A drone's folding propeller is driven straight from the motor shaft and pushes toward the motor. This part carries the propeller's yoke on the shaft. Datum: the motor's rotating end face; distances run outward along the shaft.

- Shaft: 8 mm, standing 16 mm out, with a 0.5 mm deep flat from 2 mm to its end.
- The end face offers a seat 22 mm across.
- Yoke: its near face at 24 mm, 16 mm thick, bore 8 mm. A 3 x 12 mm dowel at 7.5 mm radius enters it by 6 mm.
- Beyond it come a 2 mm washer and an M8 nut threaded 16 mm deep.
- Torque: 3.1 N·m peak, at up to 7,500 rpm.
- It must run true and come off with a hex key.
- Outdoor use; one per aircraft, 150 a year.

Running true matters most, so stud, shoulder and thread are turned in one setting and the shaft bore is reamed from the other end, held in a collet. The material is 7075-T6, anodised.

The body is 22 mm in diameter, matching the motor's seat, and 24 mm long. Its bore is 17 mm deep, 1 mm more than the shaft needs, so the body seats on the motor and not on the shaft's end. Two M4 set screws, 5 and 12 mm from the seat, press on the flat through a 7 mm wall.

Torque goes through the dowel, not the nut: 3.1 N·m at 7.5 mm is 413 N, or 58 MPa of shear. Its hole is 2.98 mm for a press fit and 7 mm deep, down to the level of the bore's end.

The stud has a plain length, 7.96 mm in diameter, that centres the yoke, then a relief and the M8 thread. The thread begins 1 mm inside the washer, so the nut can always tighten.

CAD program (build123d, mm):

```python
"""Prop adapter."""

from build123d import *

SHAFT_D = 8
ADAPTER_D = 22
ADAPTER_L = 24
ADAPTER_BORE_L = 17
SET_SCREWS = (5, 12)
STUD_L, STUD_PLAIN, STUD_RELIEF, DRIVE_PIN_R, DRIVE_PIN_DEPTH, DRIVE_PIN_SEAT = 32, 14, 3, 7.5, 7, 2.98


def peg(d, start, end):
    way = Vector(end) - Vector(start)
    return Solid.make_cylinder(d / 2, way.length, Plane(start, z_dir=way))


def post(d, x, y, z0, z1):
    return peg(d, (x, y, z0), (x, y, z1))


CUT = Mode.SUBTRACT


def turned(*profile):
    """A solid of revolution about z from (radius, z) corners."""
    with BuildPart() as piece:
        with BuildSketch(Plane.XZ):
            Polygon((0, profile[0][1]), *profile, (0, profile[-1][1]), align=None)
        revolve(axis=Axis.Z)
    return piece.part


r, neck, end = SHAFT_D / 2, ADAPTER_L + STUD_PLAIN, ADAPTER_L + STUD_L
blank = turned((ADAPTER_D / 2 - 0.5, 0), (ADAPTER_D / 2, 0.5), (ADAPTER_D / 2, ADAPTER_L), (r - 0.02, ADAPTER_L), (r - 0.02, neck), (r - 0.9, neck), (r - 0.9, neck + STUD_RELIEF), (r, neck + STUD_RELIEF), (r, end - 1), (r - 1, end))
with BuildPart() as adapter:
    add(blank)
    add([post(SHAFT_D, 0, 0, 0, ADAPTER_BORE_L), *(peg(4, (0, 0, z), (0, 20, z)) for z in SET_SCREWS), post(DRIVE_PIN_SEAT, DRIVE_PIN_R, 0, ADAPTER_L - DRIVE_PIN_DEPTH, ADAPTER_L)], mode=CUT)

result = adapter.part
```
